This stiffener lies inside the rim of an aircraft's lift-off canopy, whose skin is 1.4 mm thick, and holds its front end down against 35 N. Distances run forward along the sloping sill from the main frame's middle. At 2, 258 and 474 mm the canopy's outside is 135, 119 and 67 mm from the centreline. A plywood bow inside the canopy's rear edge ends at 5.3 mm. The nose's mouth is at 498 mm; a lip across it reaches 6 mm forward, 3.6 mm above the sill. Magnets of 10 x 3 mm sit in the sill at 121 and 392 mm, 14 mm inside the outer skin on each side. Pegs 5 mm thick stand at 149 and 361 mm, 8 mm inside it; they are upright, and so lean 14° aft of square to the sill. Battery packs, 160 x 97 mm in the sill's plane, rise through the opening, centred at 399 mm. The canopy goes in tilted by 8°, which moves this piece aft. Three a year, for outdoor use.

Everything this piece meets lies in one plane, so a flat ring does the whole job. I cut it by laser from 3 mm plywood, which bonds well, matches the magnets' thickness, and slips under the lip with 0.6 mm to spare.

A tongue 80 mm wide stands 6 mm out of the front edge and reaches over 4 mm under the lip. The ring is about 22 mm wide, but is cut back round the packs, with 5 mm of extra length for the tilted entry. That leaves a front bar 9.7 mm deep, or 15.7 mm with the tongue. At mid-span it bears 17.5 N x 31 mm / 23.6 mm³ = 23 MPa, against about 40 for plywood along its face grain. Across the grain, thin three-ply bears only about 10, so the face grain must run from side to side of the canopy, along this bar.

Four 10.2 mm holes take magnets that face those in the sill. The pegs enter slots 5.3 mm wide and 6.4 mm long, set 0.4 mm aft: they place the canopy sideways and leave room for the pegs' lean and the swing.

The model, in CadQuery:

```python
"""Canopy frame. Glued into the canopy's rim; it carries the tongue and four magnets, takes the sill's pegs, and is cut back round the packs."""

import math
import cadquery as cq

SIDES = (-1, 1)  # right, left
FUSELAGE = [(-565, 33, 277, 347, 312), (-500, 47, 255, 363, 308), (-400, 70, 218, 386, 300), (-300, 92, 178, 406, 290), (-200, 112, 146, 423, 281),
            (-100, 127, 125, 437, 273), (0, 136, 113, 446, 266), (120, 139, 106, 449, 258), (250, 134, 104, 432, 243), (370, 120, 104, 393, 222),
            (450, 105, 105, 349, 204), (520, 88, 108, 302, 189), (580, 69, 113, 257, 176), (625, 52, 121, 220, 168)]
FULLNESS = (2.2, 2.5)  # of the sections, above and below the widest line
TAIL_X = FUSELAGE[0][0]
NOSE_X = 603
MAIN_X = 120
SILL_Z, SILL_FALL = 315, 14  # at the main frame; degrees
PLY = 3
PEG_INSET = 7
PRINT_PLAY = 0.3
FRAME_RIM = 24
HOOP_X = (-160, 72, 180, 237, 294, 351)
CANOPY_GAP, CANOPY_WALL, GLUE_GAP = 0.6, 1.4, 0.15  # the wall is what a 2 mm sheet thins to
CANOPY_X = (MAIN_X + PLY / 2 + CANOPY_GAP, NOSE_X - CANOPY_GAP)
MAGNET_D = 10
MAGNET_X = (HOOP_X[3], 500)
MAGNET_INSET = 14
CANOPY_PEG_X = (265, 470)
CANOPY_PEG_D = 5
TONGUE = (6, 80)
TONGUE_CORNER = 3
TONGUE_ROOM = 5
BATTERY, BATTERY_X = (155, 48, 88), 507  # as far forward as the nose allows, for the balance in cruise
PACKS_HALF, PACKS_PLAY = BATTERY[1] + 0.5, 2.5


def superellipse(x, half, z0, z1, mid):
    """The outline across the fuselage at x: an upper and a lower curve that meet on the widest line."""
    edges = []
    for high, power in zip((z1 - mid, z0 - mid), FULLNESS):
        turns = [k * math.pi / 400 for k in range(401)]
        fine = [cq.Vector(x, half * math.copysign(abs(math.cos(t)) ** (2 / power), math.cos(t)), mid + high * (math.sin(t) ** (2 / power) if 0 < k < 400 else 0)) for k, t in enumerate(turns)]
        run = [0]
        for a, b in zip(fine, fine[1:]):
            run.append(run[-1] + (b - a).Length)
        spots = [(sum(r <= s for r in run) - 1, s) for s in [run[-1] * k / 12 for k in range(1, 12)]]
        points = [fine[0], *(fine[i] + (fine[i + 1] - fine[i]) * ((s - run[i]) / (run[i + 1] - run[i])) for i, s in spots), fine[-1]]
        ways = [cq.Vector(0, 0, way * high).normalized() * (run[-1] / 12) for way in (1, -1)]
        edges.append(cq.Edge.makeSpline(points, tangents=ways, parameters=list(range(13)), scale=False))
    return cq.Wire.assembleEdges(edges)


def row_at(x, wall=0):
    """The fuselage's row at x, on curves that pass through the given rows and never overshoot them, or the row one wall inside it."""
    rates = [[(v - u) / (b[0] - a[0]) for u, v in zip(a, b)] for a, b in zip(FUSELAGE, FUSELAGE[1:])]
    slopes = [rates[0], *([2 * p * q / (p + q) if p * q > 0 else 0 for p, q in zip(a, b)] for a, b in zip(rates, rates[1:])), rates[-1]]
    k = min(max(sum(r[0] <= x for r in FUSELAGE) - 1, 0), len(rates) - 1)
    h = FUSELAGE[k + 1][0] - FUSELAGE[k][0]
    t, ends = (x - FUSELAGE[k][0]) / h, list(zip(FUSELAGE[k], FUSELAGE[k + 1], slopes[k], slopes[k + 1]))
    row = [(1 + 2 * t) * (1 - t) ** 2 * a + t * (1 - t) ** 2 * h * p + t * t * (3 - 2 * t) * b + t * t * (t - 1) * h * q for a, b, p, q in ends]
    lean = [math.hypot(1, 6 * t * (1 - t) * (b - a) / h + (1 - t) * (1 - 3 * t) * p + t * (3 * t - 2) * q) for a, b, p, q in ends]
    return (x, row[1] - wall * lean[1], row[2] + wall * lean[2], row[3] - wall * lean[3], row[4])


def half_width(x, z, wall=0):
    _, half, z0, z1, mid = row_at(x, wall)
    high, power = (z1 - mid, FULLNESS[0]) if z > mid else (z0 - mid, FULLNESS[1])
    return half * (1 - ((z - mid) / high) ** power) ** (1 / power)


def hull(wall=0):
    """The fuselage from the firewall to just past the nose seam, or the room that lies one wall inside it."""
    x0, x1, count = TAIL_X - 5, FUSELAGE[-1][0], 30
    return cq.Solid.makeLoft([superellipse(*row_at(x0 + (x1 - x0) * k / count, wall)) for k in range(count + 1)])


def slab(x0, x1):
    """All that lies between two stations."""
    return cq.Workplane().box(x1 - x0, 600, 600, centered=(False, True, False)).translate((x0, 0, 0)).val()


def sill_z(x):
    return SILL_Z - (x - MAIN_X) * math.tan(math.radians(SILL_FALL))


SILL = cq.Plane(cq.Location((MAIN_X, 0, SILL_Z), (0, 1, 0), SILL_FALL))


def sill_section(x0, x1, wall=0, lift=0):
    """A plate with the outline of the hull's section between two stations, lift above the sill, laid flat."""
    sill = cq.Workplane(SILL).workplane(offset=lift)
    sheet = cq.Face.makeFromWires(sill.rect(2000, 600).val())
    section = hull(wall).intersect(slab(x0, x1)).intersect(sheet).Faces()[0]
    outline = sill.plane.toLocalCoords(section.outerWire())
    return cq.Workplane(obj=outline).toPending().extrude(PLY)


def on_sill(x, side, inset):
    return cq.Vector(x, side * (half_width(x, sill_z(x)) - inset), sill_z(x))


def sill_places(stations, inset):
    """Places along both edges of the sill, laid flat."""
    return [SILL.toLocalCoords(on_sill(x, s, inset)) for x in stations for s in SIDES]


def rounded_plate(x, length, width, corner):
    return cq.Workplane().box(length, width, PLY, centered=(True, True, False)).edges("|Z").fillet(corner).translate((x, 0, 0))


x0, x1 = CANOPY_X
frame = sill_section(x0 + PLY + 1, x1 - 0.5, CANOPY_WALL + GLUE_GAP, PLY)
front_x = frame.faces(">X").val().Center().x
packs_x = SILL.toLocalCoords(cq.Vector(BATTERY_X, 0, sill_z(BATTERY_X))).x + TONGUE_ROOM / 2
packs_length = BATTERY[0] / SILL.zDir.z + 2 * PACKS_PLAY + TONGUE_ROOM

result = (
    frame
    .union(rounded_plate(front_x, 2 * TONGUE[0], TONGUE[1], TONGUE_CORNER))
    .cut(sill_section(x0 + FRAME_RIM, x1 - FRAME_RIM, FRAME_RIM))
    .cut(rounded_plate(packs_x, packs_length, 2 * (PACKS_HALF + PACKS_PLAY), 3))
    .pushPoints(sill_places(MAGNET_X, MAGNET_INSET))
    .circle((MAGNET_D + 0.2) / 2)
    .cutBlind(PLY)
    .pushPoints([q - cq.Vector(0.4, 0, 0) for q in sill_places(CANOPY_PEG_X, PEG_INSET + 1)])
    .slot2D(CANOPY_PEG_D + 1.4, CANOPY_PEG_D + PRINT_PLAY)
    .cutBlind(PLY)
)
```
